A table lantern has an octagonal glass floor, and this piece edges two neighbouring sides of it; four pieces close the ring, so 8,000 are needed a year. The pane is float glass, 2.3 to 2.7 mm thick and 195.4 mm across flats, with 0.3 mm arrises and 1 mm corner radii. The walls stand on the piece's upper face; their feet span 96 to 99.4 mm from the lantern's axis, and may overhang it outside. One of the four is the door sill, which spans two sides and must have no joint between the jambs. The ring rests on the table, keeps the glass off it, and carries about 24 N of walls, roof and contents. It may cover at most 5 mm of the pane's margin. The air can be damp.

Spread over 650 mm of ring, 24 N is nothing, so gripping the glass decides the section. I roll a U-channel from 0.3 mm C260 brass, which is ductile enough to fold at an inside radius of one thickness. The slot is 2.8 mm at the root for the thickest pane. The legs toe in to 2.5 mm on nominal glass and overlap it by 3 mm. With the channel 3.4 mm wide, the glass sits 0.45 mm above the table.

The piece is two straights of 80.7 mm with one 45 degree fold between them, so the sill's only joints lie at the jambs. At the fold and at both ends the legs are notched at 22.5 degrees and close as mitres, with 0.1 mm of relief for solder. A neck of web 1.9 mm wide carries round the fold and keeps the two sides in one piece.

The part in CadQuery (millimetres):

```python
"""Floor rim."""

from math import asin, cos, degrees, radians, sin, tan
import cadquery as cq

WALLS = 8
SIDE = 80
SEAM = 0.1  # solder gap between two rims
FLOOR_LEDGE = 1.5  # how far the floor's outline reaches past WALL_R, under the walls
GLASS = 2.5  # stock float glass, 0.2 more or less
SLOT = 2.8  # at the root, for the thickest glass; the legs toe in, spring over the edge and grip it
STRIP = 0.3
BEND_R = 0.3
FACE = 3.3
RELIEF = 0.1  # the legs stop this short of each fold, and solder fills the mitre
PITCH = 360 / WALLS
HALF = radians(PITCH / 2)
CORNER_R = SIDE / 2 / sin(HALF)
WALL_R = CORNER_R * cos(HALF)
CHANNEL = SLOT + 2 * STRIP
EDGE_R = BEND_R + STRIP
WEB = CHANNEL - 2 * EDGE_R
NECK = WEB - STRIP  # what the notches leave of the web at a fold
LEG = FACE - EDGE_R
TOE_IN = degrees(asin((SLOT - GLASS) / 2 / LEG))
MARGIN = EDGE_R + SEAM / 2
UP = cq.Vector(0, 0, 1)


def inset(outline, by):
    """The corners of an outline whose sides have all moved inward."""
    points = [cq.Vector(*p) for p in outline]
    moved = []
    for before, at, after in zip(points[-1:] + points, points, points[1:] + points[:1]):
        u, v = (at - before).normalized(), (after - at).normalized()
        moved.append(at + UP.cross(u + v) * (by / (1 + u.dot(v))))
    return moved


def sides(outline, lengths=2):
    """Each side of the first of a rim's like lengths: start, direction, length, and the turns at its two ends."""
    points = inset(outline, MARGIN)
    runs = [b - a for a, b in zip(points, points[1:] + points[:1])]
    return [(at, run.normalized(), run.Length, degrees(before.getAngle(run)), degrees(run.getAngle(after)))
            for at, before, run, after in zip(points[:len(points) // lengths], runs[-1:] + runs, runs, runs[1:] + runs[:1])]


def mitre(turn, reach=LEG):
    """How far a leg stops short of a fold, at its free edge."""
    return RELIEF + reach * tan(radians(turn / 2))


FLOOR_R = (WALL_R + FLOOR_LEDGE) / cos(HALF)
FLOOR = [(FLOOR_R * sin(2 * HALF * i), -FLOOR_R * cos(2 * HALF * i)) for i in range(-1, WALLS - 1)]


def channel(length, turn_in, turn_out):
    """One straight side of a rim along x, its legs toward +y and mitred."""
    toe = radians(TOE_IN)
    side = (
        cq.Workplane("YZ")
        .moveTo(-EDGE_R, 0)
        .lineTo(-EDGE_R, WEB / 2)
        .tangentArcPoint((EDGE_R * sin(toe), WEB / 2 + EDGE_R * cos(toe)), relative=False)
        .polarLine(LEG, -TOE_IN)
        .polarLine(STRIP, -90 - TOE_IN)
        .polarLine(LEG, 180 - TOE_IN)
        .tangentArcPoint((-BEND_R, WEB / 2), relative=False)
        .lineTo(-BEND_R, 0)
        .close()
        .extrude(length)
        .mirror("XY", union=True)
    )
    for end, way, turn in ((0, 1, turn_in), (length, -1, turn_out)):
        notch = [(0, -EDGE_R), (RELIEF, -EDGE_R), (RELIEF, 0), (mitre(turn, FACE), FACE), (0, FACE)]
        for z in (NECK / 2, -CHANNEL / 2):
            side = side.cut(
                cq.Workplane("XY", origin=(0, 0, z))
                .polyline([(end + way * x, y) for x, y in notch])
                .close()
                .extrude((CHANNEL - NECK) / 2)
            )
    return side


runs = sides(FLOOR, WALLS // 2)

straights = [
    cq.Workplane(obj=channel(*sizes).val().moved(cq.Location(cq.Plane(at, way, UP))))
    for at, way, *sizes in runs
]
part = straights[0]
for straight in straights[1:]:
    part = part.union(straight)
for at, way, length, _, turn in runs[:-1]:
    corner = at + way * length
    fold = (
        cq.Workplane(cq.Plane(corner, way.cross(UP), way * -1))
        .moveTo(BEND_R + STRIP / 2, 0)
        .rect(STRIP, NECK)
        .revolve(turn, (0, 0, 0), (0, 1, 0))
    )
    part = part.union(fold)

result = part
```
